The robot's back-up cell is changed from outside, through a window in the steel plate at the back of the base. Design the door for that window. The origin lies midway between its two M3 threads, which are at x ±31.5 on the outside of the plate.

- Window: 54 mm wide, from 13 mm below the origin to 21 above.
- Below, a socket's flange begins 20.2 mm under the origin.
- At the upper corners, screw heads begin at x ±37.6. The plate's top edge is 30.5 mm up.
- No wire of 1 mm may get in (IP40). The door carries no load and is opened about once in a year and a half, with a hand tool.

The place is dry, indoors, with cables plugged in close by. 1,500 a year.

The plate behind is flat, so a flat door closes the window by lying on it, with no hinge or seal. I cut it by laser from 1.52 mm DC01 steel and zinc plate it. At that thickness two screws hold it down.

It is 72 mm wide and runs from 16.5 mm below the origin to 24.5 above. It covers the window's edge by 9 mm at the sides, where the screws sit, and by 3.5 mm at top and bottom. It stays 3.7 mm above the socket and 1.6 mm inside the neighbouring screw heads.

Two 3.4 mm holes at x ±31.5 take the M3 screws. The corners are rounded to R4, as fingers and cables pass them.

The part in build123d (millimetres):

```python
"""Battery door."""

import math
from collections import namedtuple
from build123d import *

THIN_SHEET = 1.52
CLEARANCE = {3: 3.4, 4: 4.5, 5: 5.5, 8: 9}
DOOR = (36, -16.5, 24.5)
DOOR_SCREWS = 63


def polar(r, angle):
    return r * math.cos(math.radians(angle)), r * math.sin(math.radians(angle))


def bolt_circle(d, count, start=0):
    return [polar(d / 2, start + 360 * k / count) for k in range(count)]


def arcs(circles, inset=0):
    """Start, middle and end of each arc of an outline that runs anticlockwise round circles (u, v, r); hollow arcs have a negative r."""
    normals = [math.degrees(math.atan2(b[1] - a[1], b[0] - a[0]) - math.acos((a[2] - b[2]) / math.dist(a[:2], b[:2])))
               for a, b in zip(circles, circles[1:] + circles[:1])]
    found = []
    for (u, v, r), enter, leave in zip(circles, normals[-1:] + normals, normals):
        sweep = (leave - enter) % 360 if r > 0 else -((enter - leave) % 360)
        found.append([Vector(u, v) + Vector(polar(r - inset, enter + sweep * k / 2)) for k in range(3)])
    return found


def outline(circles, inset=0):
    bends = arcs(circles, inset)
    return Wire([edge for a, b in zip(bends, bends[1:] + bends[:1]) for edge in (Edge.make_three_point_arc(*a), Edge.make_line(a[2], b[0]))])


def corners(*points):
    """The circles that round the corners (u, v, r) of an anticlockwise polygon."""
    circles = []
    for before, (u, v, r), after in zip(points[-1:] + points, points, points[1:] + points[:1]):
        a, b = (Vector(before[:2]) - Vector(u, v)).normalized(), (Vector(after[:2]) - Vector(u, v)).normalized()
        centre = Vector(u, v) + (a + b) * (r / abs(a.cross(b).Z))
        circles.append((centre.X, centre.Y, math.copysign(r, b.cross(a).Z)))
    return circles


def oblong(u0, u1, v0, v1, r):
    return corners((u0, v0, r), (u1, v0, r), (u1, v1, r), (u0, v1, r))


Flat = namedtuple("Flat", "thickness rim windows holes tapped", defaults=((),))  # holes and tapped: (x, y, d)


def sized(places, d):
    return [(x, y, d) for x, y in places]


BATTERY_DOOR = Flat(THIN_SHEET, oblong(-DOOR[0], *DOOR, 4), [], sized(bolt_circle(DOOR_SCREWS, 2), CLEARANCE[3]))
sheet = BATTERY_DOOR

with BuildPart() as piece:
    with BuildSketch():
        add(Face(outline(sheet.rim), [outline(window) for window in sheet.windows]))
        for x, y, d in [*sheet.holes, *sheet.tapped]:
            with Locations((x, y)):
                Circle(d / 2, mode=Mode.SUBTRACT)
    extrude(amount=sheet.thickness)

result = piece.part
```
